An IEC 71 motor has to bolt to a small helical gear case, and the piece between them also carries a pinion bearing. Use the pinion's axis, with z = 0 at the case's end face and z rising toward the motor.

The case offers a 62 mm bore and four M5 threads on a 72 mm circle. The pinion's teeth end at z = -38. Its 12 x 28 x 8 bearing should sit as near to them as it can, because the pinion is slender; it brings 0.3 kN sideways. Another shaft's bearing boss, 42 mm across and 40 mm off our axis, fills the case as far as z = -14. Behind the bearing the pinion grows to a 25 mm sleeve, ending at z = 15, with a 25 x 40 x 7 seal.

The motor's B14 face comes at z = 19: 105 mm across, 70 mm spigot 2.5 mm long, four M6 threads on 85, at 45 degrees to the M5s. It weighs 9 kg. Splashed outside, oily inside, 20,000 a year.

Seated at the joint face, the bearing would be 26 mm farther from the teeth. I put it at the tip of a snout that reaches to z = -26. The snout is 35 mm across, a radius of 17.5 mm, and so passes the neighbouring boss, which leaves about 19 mm. Round the 28 mm seat that makes a 3.5 mm wall.

The shoulder behind the bearing is turned square at z = -18, with its edge only deburred. The step from the 28 mm seat to the 26 mm bore is just 1 mm high. A 1 mm chamfer would use up all of it, and the outer ring would take the helical pinion's thrust on its rounded corner.

Snout, spigot and motor face are one die casting in A380, turned on both sides so that the bearing is true to the case and the motor. A 61.96 mm collar with an O-ring enters the case by 10 mm.

Toward the motor there is a 70.04 mm recess, 3 mm deep, so the 2.5 mm spigot does not bottom. The seal's 40 mm bore lies below it. The four M5 heads are sunk to z = 10.5 and end 0.5 mm under the recess floor. The motor's flange is 10 mm thick at its bolts, which come from the gear side. Two slots at the rim are for prying.

CAD program (CadQuery, mm):

```python
"""Motor adapter."""

from math import atan, copysign, cos, degrees, radians, sin, sqrt
import cadquery as cq


def ring(circle, count, start=0):
    """Places evenly spaced on a circle of that diameter."""
    return [(circle / 2 * cos(a), circle / 2 * sin(a)) for a in (radians(start + k * 360 / count) for k in range(count))]


def stepped(start, z, steps, end, edge=0.5):
    """Turned outline: a face from diameter start at z, chamfered steps (diameter, to z), and a face to diameter end."""
    points = [(start / 2, z)]
    for d, to in steps:
        rise = d / 2 - points[-1][0]
        c = edge if abs(rise) > 2 * edge else abs(rise)
        points += [(d / 2 - copysign(c, rise), z), (d / 2, z + copysign(c, to - z)), (d / 2, to)]
        z = to
    return list(dict.fromkeys((round(r, 4), round(h, 4)) for r, h in points + [(end / 2, z)]))


STOCK, BORE_STOCK = 0.5, 0.6  # on a cast face, on a cast diameter
SLIP = 0.04
CLEAR = {5: 5.5, 6: 6.6}
COUNTERBORE = {5: 9.5}
GROOVE_DEPTH = 2
GROOVE_WIDTH = 3.15
BEARINGS = {6001: (12, 28, 8)}
WORM_BORE = 62
NOSE = -10
NOSE_GROOVE = -7
ADAPTER_CIRCLE = 72
ADAPTER_SCREWS = ring(ADAPTER_CIRCLE, 4)
MOTOR_FLANGE = 105
MOTOR_SPIGOT = 70
MOTOR_BOLTS = ring(85, 4, 45)
ADAPTER_HEIGHT, ADAPTER_BACK, ADAPTER_HEADS, ADAPTER_SEAL, ADAPTER_SEAL_AT = 19, 9, 10.5, 40, 7
SNOUT, SNOUT_TIP, SNOUT_BORE, SNOUT_ROOT = 35, -26, 26, 2.5  # carries the pinion's bearing close to its teeth
SNOUT_SEAT = SNOUT_TIP + BEARINGS[6001][2]
ADAPTER_REAR = stepped(50, NOSE, [(WORM_BORE - SLIP, 0)], ADAPTER_CIRCLE + 18)
SNOUT_INSIDE = [*stepped(SNOUT + 3, SNOUT_TIP, [(BEARINGS[6001][1], SNOUT_SEAT)], SNOUT_BORE), (SNOUT_BORE / 2, SNOUT_SEAT + 4), (0, SNOUT_SEAT + 4)]  # the bearing's shoulder stays square
ADAPTER_FRONT = stepped(MOTOR_FLANGE + 4, ADAPTER_HEIGHT, [(MOTOR_SPIGOT + SLIP, ADAPTER_HEIGHT - 3), (ADAPTER_SEAL, ADAPTER_SEAL_AT)], 0)


def lean(depth, inside=False):
    """How far a die-cast wall leans over its depth."""
    return sqrt(abs(depth)) / (5.8 if inside else 10)


def draft(depth):
    return degrees(atan(lean(depth) / abs(depth)))


def turned(outline):
    return cq.Workplane("XZ").polyline(outline).close().revolve(360, (0, 0), (0, 1))


def rod(d, z0, z1, d1):
    return turned([(0, z0), (d / 2, z0), (d1 / 2, z1), (0, z1)])


def boss(d, root, tip):
    """A cast boss, d across at its tip."""
    return rod(d, tip, root, d + 2 * lean(tip - root))


def core(d, mouth, floor):
    """A cast hole, d across at its mouth."""
    return rod(d, mouth, floor, d - 2 * lean(mouth - floor, True))


def skim(outline, way):
    """What the lathe takes off a casting, from the side way (+1 or -1)."""
    far = outline[0][1] + 3 * way
    return turned(outline + [(outline[-1][0], far), (outline[0][0], far)])


def bent_slot(circle, width, angle, mouth, floor):
    """A cast pocket along an arc, with round ends, that narrows toward its floor."""
    r, w = circle / 2, width / 2
    w1 = w - lean(mouth - floor, True)
    band = (
        cq.Workplane("XZ")
        .polyline([(r - w, mouth), (r + w, mouth), (r + w1, floor), (r - w1, floor)])
        .close()
        .revolve(angle, (0, 0), (0, 1))
        .rotate((0, 0, 0), (0, 0, 1), -angle / 2)
    )
    end = (
        cq.Workplane("XZ")
        .polyline([(r, mouth), (r + w, mouth), (r + w1, floor), (r, floor)])
        .close()
        .revolve(180, (r, 0), (r, 1))
    )
    other_end = end.rotate((r, 0, 0), (r, 0, 1), 180)
    return (
        band
        .union(end.rotate((0, 0, 0), (0, 0, 1), angle / 2))
        .union(other_end.rotate((0, 0, 0), (0, 0, 1), -angle / 2))
    )


top = ADAPTER_HEIGHT + STOCK

# Neck with a lug for each adapter screw
lugged = (
    cq.Sketch()
    .circle(70 / 2)
    .push(ADAPTER_SCREWS)
    .circle(13 / 2)
    .reset()
    .clean()
    .vertices()
    .filter(lambda v: v.Center().Length < 70 / 2 + 0.1)
    .fillet(3)
    .reset()
)
neck_depth = ADAPTER_BACK + STOCK
neck = (
    cq.Workplane(cq.Plane(origin=(0, 0, ADAPTER_BACK), xDir=(1, 0, 0), normal=(0, 0, -1)))
    .placeSketch(lugged)
    .extrude(neck_depth, taper=draft(neck_depth))
)

# Casting
part = (
    boss(MOTOR_FLANGE - 0.6, top, ADAPTER_BACK)
    .union(neck)
    .union(boss(WORM_BORE + BORE_STOCK, 0, NOSE - STOCK))
    .cut(core(52, NOSE - STOCK, SNOUT_ROOT))
    .union(boss(SNOUT, SNOUT_ROOT, SNOUT_TIP - STOCK))
    .cut(core(SNOUT_BORE + 4, ADAPTER_SEAL_AT + STOCK, SNOUT_SEAT + 3))
    .cut(turned([(24.5, top - 3), (25.2, 5.5), (29, 5.5), (29.7, top - 3)]))
)

pocket = bent_slot(88, 8, 64, top, top - 5.5)
for k in range(4):
    part = part.cut(pocket.rotate((0, 0, 0), (0, 0, 1), k * 90))

adapter_slot = (
    cq.Workplane("XY")
    .rect(12, 15)
    .workplane(offset=-6.5)
    .rect(11, 14)
    .loft(ruled=True)
    .translate((MOTOR_FLANGE / 2, 0, top))
)
for angle in (-22, 158):
    part = part.cut(adapter_slot.rotate((0, 0, 0), (0, 0, 1), angle))

# Turning
part = part.cut(skim(ADAPTER_REAR, -1)).cut(skim(SNOUT_INSIDE, -1)).cut(skim(ADAPTER_FRONT, 1))

o_ring_groove = (
    cq.Workplane("XY", origin=(0, 0, NOSE_GROOVE))
    .circle((WORM_BORE + 1) / 2)
    .circle(WORM_BORE / 2 - GROOVE_DEPTH)
    .extrude(GROOVE_WIDTH)
)
part = part.cut(o_ring_groove)

# Drilling
part = (
    part.copyWorkplane(cq.Workplane("XY", origin=(0, 0, ADAPTER_HEIGHT)))
    .pushPoints(MOTOR_BOLTS)
    .hole(CLEAR[6])
)
part = (
    part.copyWorkplane(cq.Workplane("XY", origin=(0, 0, ADAPTER_HEIGHT)))
    .pushPoints(ADAPTER_SCREWS)
    .cboreHole(CLEAR[5], COUNTERBORE[5], ADAPTER_HEIGHT - ADAPTER_HEADS)
)

result = part
```
